Two M5 bolts hold the rear of a model aircraft's wing to its pod. This part spans the pod's open saddle and holds their nuts. Offsets count from the centreline, stations aft from the nose, heights from the pod's axis.

- Wing underside: height 56.
- Bolts: offsets ±13, station 822. The pronged tee nuts have a barrel 6.5 across and 5.8 long, and a 17 mm flange.
- Saddle: a rebate at each side, 68.1 out, with a ledge at height 50 that reaches in to 65. The rebates begin at station 804.5 and are open aft.
- Former below: 3 mm thick, stations 844 to 847, with two upright tenons 16 wide at offsets ±28.
- Load: 200 N of upward pull on the pair, in a landing on one wheel.
- Forty are needed each year.

Pronged tee nuts need wood to bite into, and these suit 6 mm. So the part is 6 mm plywood, laser-cut, and its top comes flush with the saddle at height 56.

It is 136 mm wide, which leaves 0.1 mm at each end for glue and 3 mm of glued land on each ledge. This glue, with that on the former's tenons, must hold the upward pull. It runs from station 805 to 847, level with the former's rear face. Two notches in its rear edge take the former's tenons with 0.3 mm of play, so the former stiffens that edge.

Even without the former, 100 N at each bolt gives 100 x 52 = 5,200 N mm. Across a nut's hole 35.5 mm of width remains: 5,200 / 213 = 24 MPa, which birch plywood carries.

The nut holes are 6.5 mm, at the bolts' places. Two 22 mm holes lie at offsets ±47.

The model, in CadQuery:

```python
"""Rear nut plate."""

import cadquery as cq

BOND = 0.1  # glue line
PLY, THICK_PLY = 3, 6
TEE_NUT_WALL = 0.75
WING_Z = 310
WING_BOLT_X, WING_BOLTS = 13, ((640, 22), (822, 12))  # station, and height of the head's seat above the wing's underside
POD_Z = 254
SADDLE_Z = WING_Z - POD_Z
WING_FORMER_Y = 654
MAIN_FORMER_Y = 844
NUT_PLATES = ((614, WING_FORMER_Y + PLY, 71), (805, MAIN_FORMER_Y + PLY, 68))  # from, to, half width
TENON_X, TENON_W = 28, 16


def tenons(y, length, play=0.0):
    """A former's two tenons, or the mortises or notches for them, about a line of the sketch."""
    return (
        cq.Workplane("XY", origin=(0, 0, SADDLE_Z))
        .pushPoints([(-TENON_X, y), (TENON_X, y)])
        .rect(TENON_W + play, length + play)
        .extrude(-THICK_PLY)
    )


number = 1

start, end, half = NUT_PLATES[number]
plate = (
    cq.Workplane("XY", origin=(0, (start + end) / 2, SADDLE_Z))
    .rect(2 * half, end - start)
    .extrude(-THICK_PLY)
    .cut(tenons((WING_FORMER_Y, MAIN_FORMER_Y)[number] + PLY / 2, PLY, 3 * BOND))
    .copyWorkplane(cq.Workplane("XY", origin=(0, WING_BOLTS[number][0], SADDLE_Z)))
    .pushPoints([(-WING_BOLT_X, 0), (WING_BOLT_X, 0)])
    .hole(5 + 2 * TEE_NUT_WALL)
    .copyWorkplane(cq.Workplane("XY", origin=(0, WING_BOLTS[number][0], SADDLE_Z)))
    .pushPoints([(-94 / 2, 0), (94 / 2, 0)])
    .hole(2 * 11)
)

result = plate
```
